An equipment box on a tracked carrier needs a cross wall that joins its floor to the top rim, whose underside is 210 mm higher, and holds the side panels, whose inner faces lie 142 mm either side of the centre line, with M6 screws at heights 45 and 181 mm. Just behind the screw line the wall must also hold down the front of a sliding battery tray by two tongues, 2 mm thick, which lie on the floor from 84 to 116 mm either side of centre and push up with 340 N together on a bump. Cables cross at heights of 70 to 184 mm, up to 119 mm from centre, the panels are removed from outside for service, and 400 walls are needed a year.

The wall has to stiffen the box and still let the cables through, so it is a flanged frame and not a solid plate. I cut it from 2 mm S235, which welds to floor and rim, and bend a 30 mm flange at each side. The flanges carry the panels and take pressed-in M6 nuts in 8.7 mm holes, because nobody can hold a loose nut behind a closed panel.

The window is 244 x 162 mm with 12 mm corners. It clears the outermost cable by 3 mm and leaves 24 mm of web above and below. Two notches at the foot, 34 mm wide and 2.5 mm high, give each tongue 1 mm at either side and 0.5 mm above. The web over them stops the tray from lifting, so the front of the tray needs no screws. At 400 a year, laser and brake need no dedicated tool.

The model, in CadQuery:

```python
"""Bulkhead."""

import cadquery as cq

CLINCH = {4: 5.4, 5: 6.4, 6: 8.7, 8: 10.5}  # holes for self-clinching nuts
BOX_HALF = 144
SKIN = 2
BOX_IN = BOX_HALF - SKIN
RIM_UNDER = 210
TOP_ROW = 181
MID_ROW = 45
BULKHEAD_WEB = 16
TRAY_TONGUE = (84, 116)


def box_former(window):
    """A flanged wall across the box; y = 0 is the line of its side screws."""
    depth = BULKHEAD_WEB + 14
    inside = (
        cq.Workplane("XY", origin=(0, -14, 0))
        .box(2 * (BOX_IN - SKIN), depth - SKIN, RIM_UNDER, centered=(True, False, False))
        .edges("|Z and >Y")
        .fillet(SKIN)
    )
    return (
        cq.Workplane("XY", origin=(0, -14, 0))
        .box(2 * BOX_IN, depth, RIM_UNDER, centered=(True, False, False))
        .edges("|Z and >Y")
        .fillet(2 * SKIN)
        .cut(inside)
        .cut(window)
    )


window = (
    cq.Workplane("XZ")
    .center(0, (24 + 186) / 2)
    .rect(2 * 122, 186 - 24)
    .extrude(-20)
    .edges("|Y")
    .fillet(12)
)
# the pack tray's tongues go under it
tongue_x = (TRAY_TONGUE[0] + TRAY_TONGUE[1]) / 2
tongues = (
    cq.Workplane("XZ")
    .pushPoints([(e * tongue_x, (SKIN + 0.5) / 2) for e in (-1, 1)])
    .rect(TRAY_TONGUE[1] - TRAY_TONGUE[0] + 2, SKIN + 0.5)
    .extrude(-20)
)
side_holes = (
    cq.Workplane("YZ")
    .pushPoints([(0, MID_ROW), (0, TOP_ROW)])
    .circle(CLINCH[6] / 2)
    .extrude(BOX_HALF, both=True)
)

result = box_former(window).cut(tongues).cut(side_holes)
```
